A lead screw is held lengthwise by two 608 ball bearings, clamped by a lock nut. The nut can't reach them by itself, so a spacer has to pass its force on to the inner rings.

All lengths run rearward from the rear face of the last inner ring:

- Screw journal: 8 across, with its M8x1 thread from 2 onward.
- Inner ring: 12.5 across. The outer ring and shield beside it stand still.
- A fixed bearing cap lies round the spacer from 0 to 4.76, with an 18 bore.
- Lock nut: 13 across flats, 4 high. A spanner has to reach it.
- The motor coupling begins at 10.75.

The spacer turns with the screw at up to 10 rev/s. When the head is pushed back against an obstacle, it carries up to 400 N besides the nut's clamping force. One per machine, 50 machines a year.

The thread begins 2 behind the bearing, so a nut alone would jam at the thread's end before it clamped anything. The collar bridges that.

Its length of 5 also brings the nut out of the cap's 4.76, where a spanner can hold its flats. The nut then ends at 5 + 4 = 9, which leaves 1.75 to the coupling.

At 12 across, the collar stays within the 12.5 inner ring and can't rub on the shield or the outer ring. The bore of 8.1 slides over the thread and keeps the collar near the middle. Between them lie 0.785 x (12² - 8.1²) = 62 mm², so the drive's force adds only 400 / 62 = 6.5 MPa.

It is turned from 303 stainless bar and passivated. Turning also gives end faces square to the bore, which matters here: a skewed face would tilt the inner rings as the nut is tightened.

CAD program (CadQuery, mm):

```python
"""Screw collar."""

import cadquery as cq

SCREW_D = 12
B608 = (8, 22, 7, 12.5)
COLLAR_L, COLLAR_BORE = 5, B608[0] + 0.1

# Between the inner rings and the lock nut, which is set with thread lock
collar = (
    cq.Workplane("XY")
    .circle(SCREW_D / 2)
    .circle(COLLAR_BORE / 2)
    .extrude(COLLAR_L)
)

result = collar
```
